Two arches, one ahead of the other, carry a 32.8 kg spray helicopter on its skids and hold up its liquid tanks. Measured from the centreline and the ground, each meets 16 mm skid tubes at 227.5 mm out and 8 mm up, and a 14 mm rung on each leg at 110 mm up. Frame clamps of 16 mm bore, 12 mm wide, grip its level top at 31 mm either side, on an axis 355 mm up; rubber tank feet 10 mm wide sit under that top at 44 and 96 mm. The tanks between the legs reach 153 mm out and 339 mm up, with edges rounded to 28 mm. A level 3 g landing puts 241 N up each leg and must leave no bend. Mud and spray reach it daily; 300 are needed a year.

The clamps fix the outside at 16 mm, which leaves wall and shape to choose. The leg's 241 N acts 190 mm outside the clamp's edge and gives 46 N m. A 2 mm wall has a section modulus of 275 mm³, so the stress is 167 MPa; 6061 yields at about 240 once the welded gear has been aged.

One tube with two bends makes the whole arch, so no joint lies near the clamps. The legs splay 10.5° to reach the skids. A bend radius of 70 mm leaves the top straight to 105 mm out, just past the outer tank foot, which ends at 101. The same bend passes about 1.2 mm outside the tank's rounded edge, so a larger radius has no room.

Each leg's end is coped to 16 mm and sits on the skid with a close seam for welding. The skids close both the tube's ends, and without a vent the heated air would blow through the last of the seam. So each leg has a 3 mm hole in its inner face, drilled square to the tube and meeting its axis 25 mm above the ground, where the leg hardly bends; it also lets water out later, all but the last millilitre.

CAD program (CadQuery, mm):

```python
"""Hoop."""

import math

import cadquery as cq

BOTH = (-1, 1)  # port, starboard
TRACK = 455
GEAR_TUBE_D = 16
HOOP_WALL = 2
HOOP_Z = 355
HOOP_BEND = 70
SPLAY = 10.5
SKID_Z = GEAR_TUBE_D / 2
LEG_SHORT = 3  # a coped leg ends this far above the skid's axis
VENT_D = 3
VENT_Z = 25  # on the leg's axis

LEG = cq.Vector(-math.sin(math.radians(SPLAY)), 0, math.cos(math.radians(SPLAY)))  # up the starboard leg


def leg_x(z):
    return TRACK / 2 + (z - SKID_Z) * LEG.x / LEG.z


foot_z = SKID_Z + LEG_SHORT
foot_x = leg_x(foot_z)
corner_x = leg_x(HOOP_Z)
setback = HOOP_BEND * math.tan(math.radians(90 - SPLAY) / 2)  # from the corner to the ends of its bend
bend_x = corner_x - setback * LEG.x
bend_z = HOOP_Z - setback * LEG.z
top_x = corner_x - setback

hoop_line = (
    cq.Workplane("XZ")
    .moveTo(foot_x, foot_z)
    .lineTo(bend_x, bend_z)
    .tangentArcPoint((top_x, HOOP_Z), relative=False)
    .lineTo(-top_x, HOOP_Z)
    .tangentArcPoint((-bend_x, bend_z), relative=False)
    .lineTo(-foot_x, foot_z)
)

part = (
    cq.Workplane(cq.Plane(origin=(foot_x, 0, foot_z), xDir=(0, 1, 0), normal=LEG))
    .circle(GEAR_TUBE_D / 2)
    .circle(GEAR_TUBE_D / 2 - HOOP_WALL)
    .sweep(hoop_line)
)

# copes for the skids
copes = (
    cq.Workplane("XZ")
    .pushPoints([(side * TRACK / 2, SKID_Z) for side in BOTH])
    .circle(GEAR_TUBE_D / 2)
    .extrude(GEAR_TUBE_D, both=True)
)
part = part.cut(copes)

for side in BOTH:  # vents for welding, through the inner wall only
    vent = (
        cq.Workplane(
            cq.Plane(
                origin=(side * leg_x(VENT_Z), 0, VENT_Z),
                xDir=(0, 1, 0),
                normal=(-side * LEG.z, 0, LEG.x),
            )
        )
        .circle(VENT_D / 2)
        .extrude(GEAR_TUBE_D)
    )
    part = part.cut(vent)

result = part
```
